A robot's elbow turns on two steel stubs that meet end to end inside its hub, and this part lies between them and sets the preload of the two taper roller bearings that they carry. The flat face that the stubs share reaches from 41.6 to 59.4 across, a 40 spigot on one passes into the other, and the gap is measured at each assembly, about 1.5 with the bearings snug. An M20 bolt through the middle clamps the joint with 180 kN, which must not open under 1.3 kN m of bending; the space is greased and closed, and 120 are needed a year.

The thickness differs from one robot to the next, so the part should be easy to grind: a flat ring, laser-cut from sheet and ground on both faces to the measured gap less 0.05. That 0.05 is the bearings' preload. The nominal thickness is 1.5.

The ring is 60 outside and 41 inside, so it clears the spigot by 0.5 all round and covers the whole face that the stubs share. Their common area is 1,412 mm², and 180 kN on it is 127 MPa, which mild steel S235 bears without yielding. A full ring also keeps the joint stiff: with this clamping force its edge opens only at about 2.0 kN m, against the 1.3 it sees. The part is oiled, since it lives in grease.

The model, in FreeCAD:

```python
"""Elbow shim. Lies between the two stubs, and is ground to measure for 0.05 of preload."""

import FreeCAD as App
import Part
from FreeCAD import Vector

SHIM = 1.5
ORIGIN = Vector(0, 0, 0)

STUB_LEAD = 61
STUB_SPIGOT = (40, 14)
d = STUB_SPIGOT[0] + 1

outline = Part.makeCylinder(STUB_LEAD / 2 - 0.5, SHIM, ORIGIN)
hole = Part.makeCylinder(d / 2, SHIM, ORIGIN)
piece = outline.cut(hole)

result = piece
Part.show(result)
```
